Round a tilting standing plate we need a fixed guard that leaves no gap for a finger: under 4 mm at any tilt up to 15°. Heights are from the plate's pivot, radii from its vertical axis.

The plate is a disc of radius 280 mm, from 52 to 62 up. Below it hangs a spherical apron, 286 mm in radius about the pivot, reaching 55 down. The plate is weighed, so nothing may touch it. The deck's top is at 43, with an opening of radius 298. A ring of radii 332 to 355 lies over the guard's edge and clamps it with six M4 screws at radius 343.

The apron may sit 1.7 mm off the deck's centre. The guard goes in and out from above with the plate in place. People will step on its edge. There is free space to 90 below the pivot. 150 a year.

Only a wall that is a sphere about the same pivot keeps its distance at every tilt. I give it a radius of 288.5 mm, 2.5 mm outside the apron and 1.7 mm outside the disc's upper edge, which swings at √(280² + 62²) = 286.8 mm. It follows the sphere from the deck down to the pivot's height, then runs straight for 18 mm, because at full tilt the disc's upper edge dips to 62 cos 15° − 280 sin 15° = −12.6 mm.

Below that it flares to 293 mm and ends in an inward lip at 288, which still passes the apron by 2 mm and fits through the deck's opening.

The rim lies flat on the deck out to 350 mm. The deck carries it from radius 298 outwards, so only some 13 mm overhangs under a foot. Six 8 mm holes leave 2 mm each way to centre it.

It is spun from 1.5 mm 3003 aluminium, which forms easily. The mouth is narrower than the body, so the mandrel must be split.

CAD program (CadQuery, mm):

```python
"""Well: the fixed guard round the plate. Its z = 0 is the upper face of the lip, 42.5 below the pivot; DECK_TOP and the names in _Z count from the floor."""

import math
import cadquery as cq

DECK_TOP = 237
RING_SCREWS = 343, 6  # radius, count
YOKE_T = 12
YOKE_DROP = 40
CARRIER_T = 12
CARRIER_RISE = YOKE_DROP - YOKE_T - CARRIER_T  # pivot to the carrier's underside
CELL_H = 24
DISC_Z = 246
CARRIER_Z = DISC_Z - CELL_H - CARRIER_T
PIVOT_Z = CARRIER_Z - CARRIER_RISE
SPUN_T, SPUN_R = 1.5, 4
APRON_R = 286
WELL_GAP, WELL_DROP = 2.5, 18  # the well's wall follows the apron at a gap that no finger enters, down past the tilted disc
WELL_R, WELL_FOOT, WELL_LIP, WELL_Z = APRON_R + WELL_GAP, 293, 288, 151.5
WELL_RIM = 350
WELL_HOLE = 8
WELL_H = DECK_TOP + SPUN_T - WELL_Z
MIDDLE = PIVOT_Z - WELL_Z


def well_line(t):
    """A flared foot, a wall that closes in on a sphere about the pivot, and a flat rim: its points, t outside the mandrel."""
    flare = math.atan2(WELL_FOOT - WELL_R, MIDDLE - WELL_DROP)
    c, s = math.cos(flare), math.sin(flare)
    outer, inner = SPUN_R + t, SPUN_R - t

    # centres of the three bends
    foot_x, foot_z = WELL_FOOT - SPUN_R * (1 + s) / c, SPUN_R
    wall_x = WELL_R + SPUN_R
    wall_z = (SPUN_R + (WELL_FOOT - wall_x) * c) / s
    rim_z = WELL_H - SPUN_R
    rim_x = math.sqrt((WELL_R + SPUN_R) ** 2 - (rim_z - MIDDLE) ** 2)
    lean = math.atan2(rim_z - MIDDLE, rim_x)

    return [
        (WELL_LIP, -t),
        (foot_x, -t),
        (foot_x + outer * c, foot_z + outer * s),
        (wall_x - inner * c, wall_z - inner * s),
        (WELL_R + t, wall_z),
        (WELL_R + t, MIDDLE),
        (rim_x - inner * math.cos(lean), rim_z - inner * math.sin(lean)),
        (rim_x, WELL_H - t),
        (WELL_RIM, WELL_H - t),
    ]


a = well_line(0)
b = well_line(SPUN_T)

result = (
    cq.Workplane("XZ")
    .moveTo(*a[0])
    .lineTo(*a[1])
    .tangentArcPoint(a[2], relative=False)
    .lineTo(*a[3])
    .tangentArcPoint(a[4], relative=False)
    .lineTo(*a[5])
    .tangentArcPoint(a[6], relative=False)
    .tangentArcPoint(a[7], relative=False)
    .lineTo(*a[8])
    .lineTo(*b[8])
    .lineTo(*b[7])
    .tangentArcPoint(b[6], relative=False)
    .tangentArcPoint(b[5], relative=False)
    .lineTo(*b[4])
    .tangentArcPoint(b[3], relative=False)
    .lineTo(*b[2])
    .tangentArcPoint(b[1], relative=False)
    .lineTo(*b[0])
    .close()
    .revolve(360, (0, 0, 0), (0, 1, 0))
)

screw_radius, screw_count = RING_SCREWS
holes = (
    cq.Workplane("XY", origin=(0, 0, WELL_H))
    .polarArray(screw_radius, 0, 360, screw_count)
    .circle(WELL_HOLE / 2)
    .extrude(-SPUN_T)
)
result = result.cut(holes)
```
